A six-armed spraying drone needs a cover for its electronics: 1,000 a year, outdoors in sun, rain and fertiliser spray. Heights are from the arms' axes, and the origin is the hub's centre.

- Floor plate: 3 mm thick, top at -20. Its eight corners, before rounding, are at (±56.7, ±159.5) and (±120.5, ±104.4). Foam tape 2.2 mm thick runs round its edge.
- Six 32 mm arm tubes leave at 60° steps, the first along +x. Foam seals surround them.
- A 2 mm antenna lead leaves above each of the two arms on the x axis, at +29.5.
- The flight controller, 72 × 46 mm in the middle, reaches +38, with leads round it.
- Four brackets, tapped M3, face the sides at x ±121.8, y ±38, height -15.
- The nose (-y) takes a 90 × 39 mm bezel at +0.5. Through it come two 22 mm lamps at x ±29 and a 12 mm camera at x 0. Two 2.2 mm screws hold it from behind.
- The cover lifts off upward with the arms in place. Two 44 mm antennas on masts, at x ±131 and y 0, overhang its sides with their undersides at +105, so it rises 63 mm and then slides off to the rear.

Because the cover must lift past six fixed arms, every arm opening is a notch that runs down to the rim. The notches are 36 mm wide, 2 mm clear of the tubes, for foam. The two side ones continue upward as keyholes, 5 mm wide at the top, for the antenna leads.

ASA stands sun better than ABS. I mould it with a 2 mm wall and 2° of draft. The mould's core fills the notches, so no slides are needed. Thermoforming has a cheaper tool, but all six notches would have to be trimmed on every piece.

The rim ends 2 mm below the floor's top, so it laps the foam tape. The flat top is 38 mm above the arms, level with the controller. A smooth hump therefore rises about 23 mm more over the middle and leaves room for leads.

The lamp, camera and screw holes point sideways, across the mould's pull. They are drilled afterwards in a jig: two of 23 mm, one of 13, two of 2.4 and four of 3.4.

The model, in CadQuery:

```python
"""Canopy. z is the height above the ground; the arms' axes, the brief's zero, lie at z = 432."""

import math
import cadquery as cq

ARMS = range(6)  # anticlockwise from +x
MAST_ARMS = (0, 3)
ARM_Z = 432
SIDES = (1, -1)
M3_CLEAR = 3.4
CLAMP_H = 20
FLOOR_Z = ARM_Z - CLAMP_H
CANOPY_RIM, CANOPY_H, CANOPY_WALL, CANOPY_DRAFT, CANOPY_EDGE = 410, 60, 2, 2, 9
CANOPY_HALF_W, CANOPY_SIDE_Y, CANOPY_NOSE_X, CANOPY_HALF_L = 124, 106, 58, 163  # the rear is as the front
CANOPY_NOSE_R, CANOPY_CORNER_R = 35, 14
HUMP_SUNK = 1.5
HUMP_ROWS = [(-153, 56, -0.8), (-110, 80, 11), (-60, 95, 20), (-8, 107, 23), (45, 109, 20), (95, 97, 11), (138, 70, -0.8)]  # y, half width, height above the deck
NOTCH_D, KEYHOLE_W, KEYHOLE_Z = 36, 5, 461.5
BRACKET_BAR = 10
BRACKET_Y = 38
BRACKET_Z = FLOOR_Z + BRACKET_BAR / 2
BRACKET_X = CANOPY_HALF_W - CANOPY_WALL - (BRACKET_Z - CANOPY_RIM) * math.tan(math.radians(CANOPY_DRAFT))
BEZEL_Z = 432.5
LAMP_X, LAMP_D, CAMERA_D = 29, 22, 12
BEZEL_SCREWS = [(12, 9), (-12, -9)]


def tan(degrees):
    return math.tan(math.radians(degrees))


def polar(radius, degrees):
    return (radius * math.cos(math.radians(degrees)), radius * math.sin(math.radians(degrees)))


def both_sides(points):
    return list(points) + [(-p[0], *p[1:]) for p in reversed(points)]


def hub_outline(inset):
    corners = both_sides([(CANOPY_NOSE_X, -CANOPY_HALF_L), (CANOPY_HALF_W, -CANOPY_SIDE_Y), (CANOPY_HALF_W, CANOPY_SIDE_Y), (CANOPY_NOSE_X, CANOPY_HALF_L)])
    plan = (
        cq.Sketch()
        .polygon([*corners, corners[0]])
        .vertices(">Y or <Y")
        .fillet(CANOPY_NOSE_R)
        .reset()
        .vertices(">X or <X")
        .fillet(CANOPY_CORNER_R)
        .reset()
    )
    if inset:
        return cq.Sketch().face(plan.wires().val().offset2D(-inset)[0])
    return plan


def hump_section(y, half_width, high, inset):
    """Across the canopy at y: a level crown that flows down into the deck on both sides."""
    foot, flank = CANOPY_RIM + CANOPY_H - HUMP_SUNK - inset, 14 + 1.25 * high
    crown = half_width - flank - 0.4 * inset
    half = [(half_width - 0.4 * inset, 0), (crown + 0.72 * flank, 0.17), (crown + 0.45 * flank, 0.56), (crown + 0.2 * flank, 0.87), (crown - 0.1 * flank, 0.965), (0.5 * crown, 0.99)]
    points = both_sides([(x, foot + (high + HUMP_SUNK) * f) for x, f in half])
    return (
        cq.Workplane("XZ", origin=(0, y, 0))
        .spline(points, parameters=[0, 1, 2, 3, 4, 6, 10, 12, 13, 14, 15, 16])
        .lineTo(points[-1][0], foot - 2)
        .lineTo(points[0][0], foot - 2)
        .close()
        .val()
    )


def canopy_body(inset):
    """The canopy as a solid, less inset on every side but the open one."""
    hump = cq.Solid.makeLoft([hump_section(*row, inset) for row in HUMP_ROWS])
    return (
        cq.Workplane("XY", origin=(0, 0, CANOPY_RIM))
        .placeSketch(hub_outline(inset))
        .extrude(CANOPY_H - inset, taper=CANOPY_DRAFT)
        .faces(">Z")
        .edges()
        .fillet(CANOPY_EDGE - inset)
        .union(cq.Workplane(obj=hump))
    )


def arm_notch(k):
    """Round an arm, down past the rim; the antenna's lead passes in the keyhole over the tube."""
    r, low, high, neck = NOTCH_D / 2, CANOPY_RIM - 1 - ARM_Z, KEYHOLE_Z - ARM_Z, KEYHOLE_W / 2
    plane = cq.Plane(origin=(*polar(100, 60 * k), ARM_Z), xDir=(*polar(1, 60 * k + 90), 0), normal=(*polar(1, 60 * k), 0))
    notch = (
        cq.Workplane(plane)
        .moveTo(-r, 0)
        .lineTo(-r + low * tan(2), low)
        .lineTo(r - low * tan(2), low)
        .lineTo(r, 0)
        .threePointArc((0, r), (-r, 0))
        .close()
        .extrude(80)
    )
    if k in MAST_ARMS:
        keyhole = (
            cq.Workplane(plane)
            .moveTo(-neck - 1, 0)
            .lineTo(neck + 1, 0)
            .lineTo(neck, high)
            .threePointArc((0, high + neck), (-neck, high))
            .close()
            .extrude(80)
        )
        notch = notch.union(keyhole)
    return notch


def canopy_moulding():
    canopy = canopy_body(0).cut(canopy_body(CANOPY_WALL))
    for k in ARMS:
        canopy = canopy.cut(arm_notch(k))
    return canopy


NOSE_PLACE = cq.Location((0, -CANOPY_HALF_L + (BEZEL_Z - CANOPY_RIM) * tan(CANOPY_DRAFT), BEZEL_Z), (1, 0, 0), 90 - CANOPY_DRAFT)
BRACKET_PLACES = [cq.Location((BRACKET_X * a, BRACKET_Y * b, BRACKET_Z), (0, 0, 1), 90 - 90 * a) for a in SIDES for b in SIDES]
CANOPY_SCREW_PLACES = [p * cq.Location((0, 0, 0), (0, 1, 0), 90 - CANOPY_DRAFT) * cq.Location((0, 0, CANOPY_WALL)) for p in BRACKET_PLACES]
BEZEL_EYES = [(-LAMP_X, LAMP_D), (0, CAMERA_D), (LAMP_X, LAMP_D)]
CANOPY_HOLES = (
    [(NOSE_PLACE * cq.Location((x, 0, 0)), d + 1) for x, d in BEZEL_EYES]
    + [(NOSE_PLACE * cq.Location((x, y, 0)), 2.4) for x, y in BEZEL_SCREWS]
    + [(p, M3_CLEAR) for p in CANOPY_SCREW_PLACES]
)

canopy = canopy_moulding()
for place, d in CANOPY_HOLES:
    drill = cq.Workplane("XY").cylinder(4 * CANOPY_WALL, d / 2).val().moved(place)
    canopy = canopy.cut(cq.Workplane(obj=drill))

result = canopy
```
